Inside a moving carriage, a belt 20 mm wide must be turned upward through about 103° by a wheel that runs on its smooth back. The belt's cords allow a backward bend round 25 mm or more. The wheel turns on a fixed 8 mm axle, on two 608 bearings (8 × 22 × 7 mm), at some 710 rpm, and the belt presses on it with up to 980 N. It sits in a pocket 23.2 mm wide, with a 1 mm shim on each side, and the pocket's roof is 13 mm above the axle's centre. The drive is used indoors in dusty cells, and 1,200 wheels are made a year.

The belt sets 25 mm as the least diameter and the roof allows less than 26 mm, so I take 25 mm, which leaves 0.5 mm overhead. The width is 21 mm: 0.5 mm more than the belt on each side, and 0.2 mm of play between the shims.

The wheel turns while the load stands still, so the bearings' outer rings must be tight or they will creep. Each end has a seat of 21.99 mm for a 22 mm bearing, 7 mm deep, so the bearings sit flush. The 19.5 mm bore between them leaves a 1.25 mm shoulder to press against.

Only 1.5 mm of wall remains over the bearings. I make it of steel, which is three times as stiff as aluminium and holds the press fit better at that thickness. The free-cutting grade suits a part that is all turning and boring. Edges are broken by 0.3 mm, and the outside is blackened with the seats masked.

CAD program (CadQuery, mm):

```python
"""Idler."""

import cadquery as cq

IDLER_D = 25
IDLER_W = 21
IDLER_BORE = 19.5
IDLER_EDGE = 0.3
IDLER_BEARING = (8, 22, 7, 12.5)  # 608: bore, outside, width, over the inner ring
IDLER_SEAT_D = IDLER_BEARING[1] - 0.01  # M7, as the outer ring turns under the load

idler = (
    cq.Workplane("XY")
    .cylinder(IDLER_W, IDLER_D / 2)
    .edges("%CIRCLE")
    .chamfer(IDLER_EDGE)
    .faces(">Z")
    .workplane()
    .cboreHole(IDLER_BORE, IDLER_SEAT_D, IDLER_BEARING[2])
    .faces("<Z")
    .workplane()
    .hole(IDLER_SEAT_D, IDLER_BEARING[2])
    .faces("<Z or >Z")
    .edges(cq.selectors.RadiusNthSelector(0))
    .chamfer(IDLER_EDGE)
)

result = idler
```
